- Joins a rubber bellows to the controller case of a prosthesis worn on the forearm, and leads the cable through. 300 a year.
- Datum: the case's top face. The case is 13 mm thick with 1.5 mm walls. Its top wall has a slot 27.2 mm wide, open toward the arm and ending 4.1 mm beyond the case's middle; a lid closes the open side. Inside, the case is 32 mm wide.
- The bellows begins 14 mm above the datum. Its cuff measures 26.6 x 7.6 mm inside, with a groove 0.8 mm deep that starts 1.8 mm in, and will be bonded on.
- The 2.4 mm cable lies in flat waves 21.2 mm wide overall. It arrives with its plug fitted, 16 x 3 mm in section. The plug sits on the controller's board: the plug's end lies 1.1 mm below the datum, the board's edge 2.5 mm below it.
- A slit rubber bush round the cable, 23.2 x 5.2 x 3 mm before it is pressed in, must stop a tug from reaching the plug.
- The wrist bends all day and stretches the bellows.

The cable comes with its plug on, so the way through must pass 16 x 3 mm and yet stop a bush of 23.2 x 5.2 mm. I make a duct of 23 x 5 mm with one ledge across it, 1.5 mm thick, whose window is 23 x 3.6 mm. The plug goes through the window. The bush then sits under the ledge, where the duct is only 4.8 mm thick: it squeezes the bush by 0.4 mm and shuts it on the cable, and a tug from the wrist ends there.

On top, a spigot of 27 x 8 mm has a barb 0.8 mm proud on every side, which fills the cuff's groove and backs up the bond.

The foot slides sideways into the case's slot. A flange 30 mm wide and 1 mm thick hangs under the wall, so the neck can't be pulled out, and the lid shuts it in without a screw. On the arm side the foot is cut open to make room for the plug.

Ledge, barb and flange undercut each other, which would need a complicated mould. Sintered nylon makes them in one piece. But it may err by 0.2 mm or so, and the case as much: with 0.1 mm of play, some necks would bind and have to be filed. So the foot measures 26.6 x 7.6 mm, which leaves 0.3 mm on each side in the slot, and the flange hangs 0.4 mm under the wall. Between the wall and the board's edge there is only 1 mm, too little for flange and play. The board's face lies 2.2 mm to the arm side of the case's middle, so the flange ends at 1.5 mm and passes in front of it. The neck can lift by its play, 0.8 mm at worst, so the cable's cores get 2 mm of slack between bush and plug.

The same error could leave a duct of 5 mm as wide as the bush, which then wouldn't hold the cable. At 4.8 mm, 0.2 mm of squeeze is left. The bush may err too, so each cable must be tugged before the neck goes into the case; where it slips, the bush is wrapped tightly in tape until it holds.

The model, in CadQuery:

```python
"""Neck. Carries the lower cuff of the bellows. Its foot slides into the case's slot together with the board, and the lid shuts it in."""

import cadquery as cq

CASE_T = 13
CASE_WALL = 1.5
NECK_W, NECK_T, NECK_H, SPIGOT_W, SPIGOT_T, SPIGOT_H, DUCT_W, DUCT_T = 30, 10, 14, 27, 8, 4.5, 23, 5
NECK_FLANGE, NECK_FLANGE_FROM = 1, -1.5  # from: it passes in front of the board
NECK_PLAY = 0.4  # of the flange: neck and case may each err by 0.2
NECK_FOOT_W, NECK_FOOT_T = 26.6, 7.6  # 0.3 clear of the slot on each side
BARB, BARB_FROM, BARB_TO = 0.8, 1.8, 3.8  # round the spigot, from its root
GRIP_Z = 7
GRIP_H = 3
GRIP_WINDOW = 3.6
GRIP_DUCT_T = 4.8  # squeezes the bush by 0.4, of which an error of 0.2 leaves half


def block(x0, x1, y0, y1, z0, z1):
    """A box between six planes."""
    return cq.Workplane("XY", origin=(x0, y0, z0)).box(x1 - x0, y1 - y0, z1 - z0, centered=False)


def outline(width, thickness, radius=None):
    """A rectangle with rounded corners."""
    return cq.Sketch().rect(width, thickness).vertices().fillet(radius or thickness / 2 - 0.5)


def slab(width, thickness, z0, z1, radius=None):
    """A flat bar along Z with rounded edges."""
    return cq.Workplane("XY", origin=(0, 0, z0)).placeSketch(outline(width, thickness, radius)).extrude(z1 - z0)


def spigot():
    """Takes a cuff of the bellows, which springs over its barb. It stands on its root."""
    barb = (
        cq.Workplane("XY")
        .placeSketch(
            outline(SPIGOT_W + 2 * BARB, SPIGOT_T + 2 * BARB).moved(cq.Location((0, 0, BARB_FROM))),
            outline(SPIGOT_W, SPIGOT_T).moved(cq.Location((0, 0, BARB_TO))),
        )
        .loft(ruled=True)
    )
    return slab(SPIGOT_W, SPIGOT_T, 0, SPIGOT_H).union(barb)


flange_z = -CASE_WALL - NECK_PLAY
result = (
    slab(NECK_W, NECK_T, 0, NECK_H, 2.5)
    .union(spigot().translate((0, 0, NECK_H)))
    .union(block(-NECK_FOOT_W / 2, NECK_FOOT_W / 2, -NECK_FOOT_T / 2, NECK_FOOT_T / 2, flange_z, 0))
    .union(block(-NECK_W / 2, NECK_W / 2, NECK_FLANGE_FROM, CASE_T / 2 - CASE_WALL - NECK_PLAY, flange_z - NECK_FLANGE, flange_z))
    # the ledge between the ducts takes a pull on the cable
    .cut(slab(DUCT_W, GRIP_DUCT_T, -2 * CASE_WALL, GRIP_Z + GRIP_H, 1))
    .cut(slab(DUCT_W, DUCT_T, GRIP_Z + GRIP_H + CASE_WALL, NECK_H + SPIGOT_H, 1))
    .cut(slab(DUCT_W, GRIP_WINDOW, 0, NECK_H, 1))
    .cut(block(-DUCT_W / 2 + 1, DUCT_W / 2 - 1, -SPIGOT_T, 0, -2 * CASE_WALL, 0))  # room for the board's plug
)
```
